- Links the pan motor of a drone's camera gimbal to the roll motor, and swings round with the pan axis.
- Datum: pan axis and the pan motor's hub face, which looks down. That hub has four M3 threads on a 20 mm circle and a hollow shaft for leads.
- The roll axis is horizontal, crosses the pan axis and lies 108 below the datum.
- The roll motor, 42 diameter, seats 108 behind the pan axis and faces forward: four M3 threads on a 28 circle, hollow shaft.
- An M4 stop post stands 30 below the roll axis.
- A controller, 36 x 46 x 8, rides on the part. Its leads must reach the back of the roll motor.
- Up to 0.9 kg hangs 38 in front of the pan axis; a hard landing doubles its weight to 17.7 N.
- 60 a year, used outdoors.

Two motor seats at right angles, 108 mm apart both ways, make an L. I cut it from 4 mm 5052 sheet by laser and fold it once. Anodising protects it. The bend radius is 6 mm inside and 10 mm outside: in the H32 temper used here, 4 mm sheet wants 1.5 times its thickness inside. A 4 mm radius would be 2 mm too tight, and the fold might crack outside.

The load hangs 148 mm in front of the upright leg: 17.7 x 148 = 2.6 N m. At a 16 mm hole, 28 mm of the 44 mm width remains, so the stress is 2,620 / 74.7 = 35 MPa.

Both ends are rounded to a 22 mm radius. The lower one reaches 36 mm below the roll axis, which leaves metal round the stop post's hole.

Leads pass through 8 mm holes at both motor shafts. A third hole, 28 mm above the roll axis, takes them through the leg just clear of the motor. Four 16 mm holes remove weight, and the controller sticks under the flat top.

CAD program (CadQuery, mm):

```python
"""Pan arm. The pan motor's hub seats on z = 0."""

import math
import cadquery as cq

M3_CLEAR, M4_CLEAR = 3.4, 4.5
PLATE = 2
HUB_HALF = 15  # half the gap between the two plates of the drone's hub; heights named _Z count from its middle
HUB_FACE = HUB_HALF + PLATE
POST_L = 90
TRAY_Z = -HUB_FACE - POST_L
ROLL_Z = -288
HANGER = 35
DAMPER_H = 16
LOWER_DAMPER_Z = TRAY_Z - PLATE - HANGER - PLATE  # undersides of the two plates that hold the gimbal's dampers
UPPER_DAMPER_Z = LOWER_DAMPER_Z + PLATE + DAMPER_H
PAN_CUP_H = 27
PAN_ARM_W, PAN_ARM_T, PAN_ARM_BEND, PAN_ARM_BACK = 44, 4, 6, 108  # bend: inside radius, 1.5 times the thickness for 5052-H32; back: pan axis to the roll motor's seat
LEAD_HOLE = 8
ROLL_STOP_R = 30
PAN_ARM_TAIL = 14
PAN_MOTOR = dict(d=47, h=25, stator=41, stack=10, base=5, hub=5.5, shaft=8, bore=6, bearing=14, base_pcd=30, hub_pcd=20)
AXIS_MOTOR = dict(d=42, h=22, stator=35, stack=8, base=5, hub=5.5, shaft=8, bore=6, bearing=14, base_pcd=28, hub_pcd=20)
PAN_SEAT_Z = UPPER_DAMPER_Z - PAN_CUP_H
PAN_ARM_Z = PAN_SEAT_Z - PAN_MOTOR["h"]
PAN_ARM_DROP = PAN_ARM_Z - ROLL_Z
LEAD_PASS = AXIS_MOTOR["d"] / 2 + 7 - PAN_ARM_DROP  # the leads cross the pan arm just above the roll motor


def polar(radius, angle):
    return radius * math.cos(math.radians(angle)), radius * math.sin(math.radians(angle))


def circle_of(pcd, count=4, start=45):
    return [polar(pcd / 2, start + k * 360 / count) for k in range(count)]


PAN_ARM_TOP_HOLES = [(0, 0, LEAD_HOLE), (0, 34, 16), (0, 84, 16), *[(x, y, M3_CLEAR) for x, y in circle_of(PAN_MOTOR["hub_pcd"])]]  # x, y, diameter
PAN_ARM_LEG_HOLES = [(0, -32, 16), (0, -56, 16), (0, LEAD_PASS, LEAD_HOLE), (0, -PAN_ARM_DROP, LEAD_HOLE), (0, -PAN_ARM_DROP - ROLL_STOP_R, M4_CLEAR),
                     *[(x, z - PAN_ARM_DROP, M3_CLEAR) for x, z in circle_of(AXIS_MOTOR["base_pcd"])]]  # x, z, diameter

back, low = PAN_ARM_BACK + PAN_ARM_T, -PAN_ARM_DROP - PAN_ARM_TAIL
bend_y, bend_z = PAN_ARM_BACK - PAN_ARM_BEND, -PAN_ARM_T - PAN_ARM_BEND  # centre of the bend

top = cq.Workplane("XY")
leg = cq.Workplane("XZ", origin=(0, back, 0))

arm = (
    cq.Workplane("YZ")
    .moveTo(0, 0)
    .lineTo(bend_y, 0)
    .tangentArcPoint((back, bend_z), relative=False)
    .lineTo(back, low)
    .lineTo(PAN_ARM_BACK, low)
    .lineTo(PAN_ARM_BACK, bend_z)
    .tangentArcPoint((bend_y, -PAN_ARM_T), relative=False)
    .lineTo(0, -PAN_ARM_T)
    .close()
    .extrude(PAN_ARM_W / 2, both=True)
    .union(top.circle(PAN_ARM_W / 2).extrude(-PAN_ARM_T))
    .union(leg.moveTo(0, low).circle(PAN_ARM_W / 2).extrude(PAN_ARM_T))
)
for x, y, d in PAN_ARM_TOP_HOLES:
    arm = arm.cut(top.moveTo(x, y).circle(d / 2).extrude(-PAN_ARM_T))
for x, z, d in PAN_ARM_LEG_HOLES:
    arm = arm.cut(leg.moveTo(x, z).circle(d / 2).extrude(PAN_ARM_T))

result = arm
```
